A guide roller for label web turns on a fixed steel pin, Ø12, that stands square on a flat plate. This part sets the roller's distance from the plate: with the plate's face as datum, the near side of the roller's first ball bearing must lie at 12 mm. That bearing is 12 × 24 × 6 mm; its inner ring, Ø15.8 outside, stands still on the pin while the outer ring turns with the roller. Web that drifts sideways pushes along the pin with up to 20 N, and fine paper dust is about. At three to a machine, 450 are wanted each year.

Only the bearing's inner ring may be touched, since anything that reached the outer ring would drag on the roller. A sleeve of Ø15.5 stays inside the inner ring's Ø15.8 even when it sits slightly off centre.

Its 12.1 mm bore drops over the pin by hand and leaves a wall of 1.7 mm. With 0.3 mm chamfers the end face runs from Ø12.7 to Ø14.9, which is 48 mm². At 20 N that is 0.4 MPa, so strength does not decide the material, and 6061 bar is light and quick to turn.

The length of 12 mm sets the roller's place. Both ends are faced square so that the ring seats flat. Tumbling takes off burrs before they can hold the sleeve away from plate or bearing.

The model, in OpenSCAD:

```openscad
// Roller spacer.

$fn = 96;

bearing_bore = 12; // 6901
edge = 0.3; // lead-in chamfers
roller_gap = 12;

// Revolves (diameter, z) points about z.
module turned(outline) {
    rotate_extrude()
        polygon([for (p = outline) [p[0] / 2, p[1]]]);
}

function sleeve_outline(bore, d, length, edge) = [
    [bore + 2 * edge, 0],
    [d - 2 * edge, 0],
    [d, edge],
    [d, length - edge],
    [d - 2 * edge, length],
    [bore + 2 * edge, length],
    [bore, length - edge],
    [bore, edge]
];

roller_spacer_outline = sleeve_outline(bearing_bore + 0.1, 15.5, roller_gap, edge);

turned(roller_spacer_outline);
```
